- Wheel body for a small race car; the same piece fits driven and free wheels. Datum: the wheel's inner face, distances outward.
- Tyre: a sponge ring 25 mm wide with a 41.8 mm bore, stretched on by about 1 mm and held with contact cement. Finished tyre 54 mm across.
- Axle: 4 mm, ending at 15.55 mm, with a 1.5 mm cross pin, 10 mm long, centred at 4.95 mm. It is a spring pin (ISO 8752), whose free ends open to as much as 1.8 mm. A screw with 6 mm washers seats on the axle's end and must not squeeze the wheel.
- A bearing's spacer ring, 5.6 mm across, ends at 4.2 mm. The steering knuckle, with its bearing's flange, reaches 3.6 mm into the wheel, within 12 mm of the axis.
- Loads: 8 N upward, 8 N sideways at the tread, 0.052 N m of torque.
- Four a year, each light.

The knuckle needs a hollow inner side, so I make a thin drum with its web set outward. The drum is 43 mm outside and 40 mm inside, and stretches the sponge by 1.2 mm. I turn it from ABS because contact cement holds on it.

The web is 2.5 mm thick, from 15.5 to 18 mm. The hub is 12 mm across and runs back to 4.2 mm, with a 4.05 mm bore. A milled slot, 1.6 mm wide and 1.5 mm deep, is there for the cross pin, but as drawn it is too small: the pin's ends, up to 1.8 mm thick, jam in its width and push the hub up to 0.15 mm outward, against the washers. Before the wheel is made, the slot must become 1.9 mm wide and 1.7 mm deep. At stall each half of the pin presses with about 7 N on 4.5 mm², under 2 MPa.

An 8.5 mm recess through the web lets the washers down to the axle's end. With the slot so enlarged, the hub stops at 15.5 mm, 0.05 mm short of them, so the screw clamps steel and not plastic. Where hub meets web, a ring of 12 over 8.5 mm remains; about 240 N mm there gives 2 MPa.

The part in build123d (millimetres):

```python
"""Rim."""

from functools import cache
from build123d import *

ON_BASE = (Align.CENTER, Align.CENTER, Align.MIN)
LEAD_IN = 0.3
TYRE_W = 25
RIM_D, RIM_BORE, DISH_FLOOR_D = 43, 40, 37
HUB_D = 12
HUB_FACE = 4.2
WEB_IN, WEB_OUT, RECESS_D = 15.5, 18, 8.5
DRIVE_SLOT = 1.6
AXLE_D, PIN_D = 4, 1.5
AXLE_BORE = AXLE_D + 0.05  # of what slides onto an axle


def turned(profile):
    """A half section of (radius, z) to revolve."""
    with BuildSketch(Plane.XZ) as sketch:
        Polygon(*profile, align=None)
    return sketch.sketch


@cache
def make_rim():
    """z = 0 is the inner face. A slot in the hub takes the axle's cross pin."""
    r, bore = RIM_D / 2, AXLE_BORE / 2
    with BuildPart() as rim:
        revolve(turned([(RIM_BORE / 2, 0), (r, 0), (r, TYRE_W - LEAD_IN), (r - LEAD_IN, TYRE_W), (RIM_BORE / 2, TYRE_W), (DISH_FLOOR_D / 2, WEB_OUT), (RECESS_D / 2, WEB_OUT),
                        (RECESS_D / 2, WEB_IN), (bore, WEB_IN), (bore, HUB_FACE + LEAD_IN), (bore + LEAD_IN, HUB_FACE), (HUB_D / 2, HUB_FACE), (HUB_D / 2, WEB_IN),
                        (RIM_BORE / 2, WEB_IN)]), axis=Axis.Z)
        with Locations((0, 0, HUB_FACE)):
            Box(HUB_D + 1, DRIVE_SLOT, PIN_D, align=ON_BASE, mode=Mode.SUBTRACT)
    return rim.part


result = make_rim()
```
